- Outer shell of a toy robot's track-shaped foot. The figure stands on its edge, and left and right feet should share one piece to save tooling.
- 200,000 a year, two to a robot.
- Datum: hip axis, at the outer rim of the foot's lid; z points away from the body.
- Table: a straight lower edge, 18.75 mm from the hip axis.
- Lid, in ABS: joint at z = 2.5. Edge: arc of 21 at (16.5, 0) and of 16.5 at (-16.5, 0), joined by tangents. Pins 2.5 across and 3 long at (-16.5, 0) and (22, 0). A lip 2 high and 1.1 thick, 1.65 in from the edge, stands into the shell.
- On the lid's axis: a flat collar 11.2 across at joint height, round a magnet disc of 8 mm whose top is at z = 2.9. The disc must never escape.
- 110 N down on the heel; 1 kg from 100 mm, also onto the lid's spigot.
- Room outward: 25 mm from the lid's rim.

One piece can serve both sides only if it works turned over. The outline is symmetric about its long axis, so either tangent can be the track, and each lies 18.75 mm from the hip axis.

It is a deep cup in injection moulded ABS, 21.5 mm to the lid's rim, with 1.5 mm walls and 1 degree of draft. The side plate lies in the plane of the 110 N heel load and shares it with the lid. It is sunk 0.5 mm inside a rim.

On the axis a sleeve of 8.9 mm bore runs from the floor to the lid's collar. It props the spigot against a blow, and a ridge on its end welds it round the disc, apart from the weld at the rim. Three ribs in the sleeve stop at z = 3.2 and leave the disc 0.3 mm of play. Two tubes of 2.8 mm bore take the lid's pins, with their mouths 0.2 mm back from the joint.

CAD program (CadQuery, mm):

```python
"""Foot cup. The foot is symmetric about its long axis, so one cup and one lid serve both sides."""

import math
import cadquery as cq

WALL = 1.5  # head, arms and feet
RIB = 0.9  # at the tip
WELD_RIB = 1  # at the tip of a rib or sleeve that is welded
DRAFT = 1
RIB_DRAFT = 0.5
ROOT_R = 0.4  # inside corners
LEAD_IN = 0.3
RIDGE_H = 0.4
RIDGE_W = 0.6
RIDGE_SLOPE = 30
RIDGE_AT = 0.8  # from the outside to the middle of the ridge
RIDGE_TIP = RIDGE_W - 2 * RIDGE_H * math.tan(math.radians(RIDGE_SLOPE))
RELIEF = 0.2  # keeps the mouths of the pin tubes off the seam
TUBE_BORE = 2.8
MAGNET_H = 3
MAGNET_END_PLAY = 0.3
MAGNET_SKIN = 0.9  # the wall over a limb's magnet
SLEEVE_BORE = 8.9  # the tube that shuts a limb's magnet in and props its spigot
SLEEVE_RIBS = 3  # they hold the magnet down
SLEEVE_RIB_W = 1.5
PAD_H = 0.2  # above all else on that side of its block
SPIGOT_H = 0.8
THICK = 21.5
SEAM = 2.5
SEAM_BEVEL = 0.15
EDGE_R = 1
RIM_W = 1.5
PANEL_DEPTH = 0.5
PANEL_SLOPE = 25
CUP_FLOOR = THICK - PANEL_DEPTH - WALL
LIMB_MAGNET_Z = MAGNET_SKIN - SPIGOT_H - PAD_H
HEEL = (16.5, 0, 21)
NOSE = (-16.5, 0, 16.5)
FOOT_PINS = [NOSE[:2], (22, 0)]


def lean(height, angle=DRAFT):
    """How far a drafted wall moves in over its height."""
    return height * math.tan(math.radians(angle))


def outline(inset, z):
    """The arcs and tangents round the heel and the nose, drawn in by inset, at height z."""
    (heel_x, _, heel_r), (nose_x, _, nose_r) = HEEL, NOSE
    cos = (nose_r - heel_r) / (heel_x - nose_x)
    sin = math.sqrt(1 - cos**2)
    heel_r, nose_r = heel_r - inset, nose_r - inset
    return (
        cq.Workplane("XY", origin=(0, 0, z))
        .moveTo(heel_x + heel_r * cos, -heel_r * sin)
        .threePointArc((heel_x + heel_r, 0), (heel_x + heel_r * cos, heel_r * sin))
        .lineTo(nose_x + nose_r * cos, nose_r * sin)
        .threePointArc((nose_x - nose_r, 0), (nose_x + nose_r * cos, -nose_r * sin))
        .close()
    )


def edges_at(part, z):
    """The edges that lie level at height z."""
    return part.edges(cq.selectors.BoxSelector((-100, -100, z - 0.05), (100, 100, z + 0.05), boundingbox=True))


def tube(length):
    """A tube from its mouth at z = 0 up to its root: the socket of a pin."""
    bore, flare = TUBE_BORE / 2, lean(length, RIB_DRAFT)
    return (
        cq.Workplane("XZ")
        .polyline([(bore, LEAD_IN), (bore + LEAD_IN, 0), (bore + RIB, 0), (bore + RIB + flare, length), (bore - flare, length)])
        .close()
        .revolve(360, (0, 0, 0), (0, 1, 0))
    )


def ridge(z):
    """A weld ridge that hangs from a joint face at height z."""
    root = outline(RIDGE_AT - RIDGE_W / 2, z).extrude(-RIDGE_H, taper=RIDGE_SLOPE)
    field = outline(RIDGE_AT + RIDGE_TIP / 2, z - RIDGE_H).extrude(RIDGE_H, taper=RIDGE_SLOPE)
    return root.cut(field)


def sleeve():
    """The tube in a limb's cup that is welded to the lid round the magnet. It carries a blow on the spigot through to the cup's floor."""
    bore, flare, stop = SLEEVE_BORE / 2, lean(CUP_FLOOR - SEAM, RIB_DRAFT), LIMB_MAGNET_Z + MAGNET_H + MAGNET_END_PLAY
    middle = bore + WELD_RIB / 2
    rib_length = SLEEVE_RIB_W + WELD_RIB / 2
    ring = (
        cq.Workplane("XZ")
        .polyline(
            [
                (bore, SEAM),
                (middle - RIDGE_W / 2, SEAM),
                (middle - RIDGE_TIP / 2, SEAM - RIDGE_H),
                (middle + RIDGE_TIP / 2, SEAM - RIDGE_H),
                (middle + RIDGE_W / 2, SEAM),
                (bore + WELD_RIB, SEAM),
                (bore + WELD_RIB + flare, CUP_FLOOR),
                (bore - flare, CUP_FLOOR),
            ]
        )
        .close()
        .revolve(360, (0, 0, 0), (0, 1, 0))
    )
    ribs = (
        cq.Workplane("XY", origin=(0, 0, CUP_FLOOR))
        .polarArray(middle - rib_length / 2, 0, 360, SLEEVE_RIBS)
        .rect(rib_length, RIB + 2 * flare)
        .extrude(stop - CUP_FLOOR, taper=RIB_DRAFT)
    )
    return ring.union(ribs)


part = outline(0, SEAM).extrude(THICK - SEAM, taper=DRAFT)
part = part.faces(">Z").edges().fillet(EDGE_R)
part = part.faces("<Z").edges().chamfer(SEAM_BEVEL)
part = part.cut(outline(lean(THICK - SEAM) + RIM_W, THICK).extrude(-PANEL_DEPTH, taper=PANEL_SLOPE))
part = edges_at(part, THICK - PANEL_DEPTH).fillet(ROOT_R)

# Inside
part = part.cut(outline(WALL, SEAM).extrude(CUP_FLOOR - SEAM, taper=DRAFT))
part = part.union(ridge(SEAM))
pin_socket = tube(CUP_FLOOR - SEAM - RELIEF)
for x, y in FOOT_PINS:
    part = part.union(pin_socket.translate((x, y, SEAM + RELIEF)))
part = edges_at(part, CUP_FLOOR).fillet(ROOT_R)
part = part.union(sleeve())

result = part
```
